Inside a welding robot's wrist, a pair of bevel gears runs in grease in a round room that is open at the top. The fitter measures the gears' play through this opening and picks a shim, so the closure goes on last and may come off again.

Take the room's axis as the datum. The opening is 33 mm across, in a flat milled pad that reaches 30 mm to each side in x, and from −20 to +21 mm in y. Two M4 threads, 9 deep, stand at x = ±23. Fresh grease for the gears is pressed in here through an M6 port, whose plug has 4.5 mm of thread and must not reach into the room. An outlet elsewhere is open meanwhile, so there is little pressure. Spatter and dust fall on the outside. We build 400 wrists a year.

With hardly any pressure inside, a flat plate bedded in liquid gasket is enough. The plug sets its thickness: 4.76 mm plate gives the M6 port all of its 4.5 mm of thread, and the plug ends inside the plate.

I cut the outline by laser from aluminium 6061-T6, then drill and tap it in a jig, tumble the edges and paint it. No milling is needed, as the pad is already flat.

The outline follows the job. A round middle, 39.5 mm across, covers the 33 mm opening with about 3 mm of sealing land. Two ears of 6 mm radius take the screws, which makes the cap 58 mm long. It stays inside the pad all round, so no edge overhangs. The screw holes are 4.5 mm, and the grease port is in the middle, straight above the gears.

CAD program (CadQuery, mm):

```python
"""Bevel cap."""

import math
import cadquery as cq

CLEAR = {3: 3.4, 4: 4.5, 5: 5.5, 6: 6.6, 8: 9, 10: 11, 16: 18}
PLATE = 4.76
CAP_SCREWS = 23
GREASE_INLET = 6  # a tapped hole is drawn at the thread's diameter


def tangent(a, b):
    """The outward direction in which the outline leaves circle a and meets circle b, each (u, v, radius)."""
    return math.atan2(b[1] - a[1], b[0] - a[0]) - math.acos((a[2] - b[2]) / math.dist(a[:2], b[:2]))


def rim(circle, angle):
    """The point of a circle (u, v, radius) in a direction from its centre."""
    u, v, r = circle
    return (u + r * math.cos(angle), v + r * math.sin(angle))


left, bottom, right, top = (-CAP_SCREWS, 0, 6), (0, -0.5, 19), (CAP_SCREWS, 0, 6), (0, 1, 19)
low, high = tangent(bottom, right), tangent(right, top)

result = (
    cq.Workplane("XY")
    .moveTo(*rim(bottom, low))
    .lineTo(*rim(right, low))
    .threePointArc(rim(right, 0), rim(right, high))
    .lineTo(*rim(top, high))
    .threePointArc(rim(top, math.pi / 2), rim(top, math.pi - high))
    .lineTo(*rim(left, math.pi - high))
    .threePointArc(rim(left, math.pi), rim(left, math.pi - low))
    .lineTo(*rim(bottom, math.pi - low))
    .threePointArc(rim(bottom, -math.pi / 2), rim(bottom, low))
    .close()
    .extrude(PLATE)
    .faces(">Z")
    .workplane(origin=(0, 0, PLATE))
    .pushPoints([(x, 0) for x in (-CAP_SCREWS, CAP_SCREWS)])
    .hole(CLEAR[4])
    .faces(">Z")
    .workplane(origin=(0, 0, PLATE))
    .hole(GREASE_INLET)
)
```
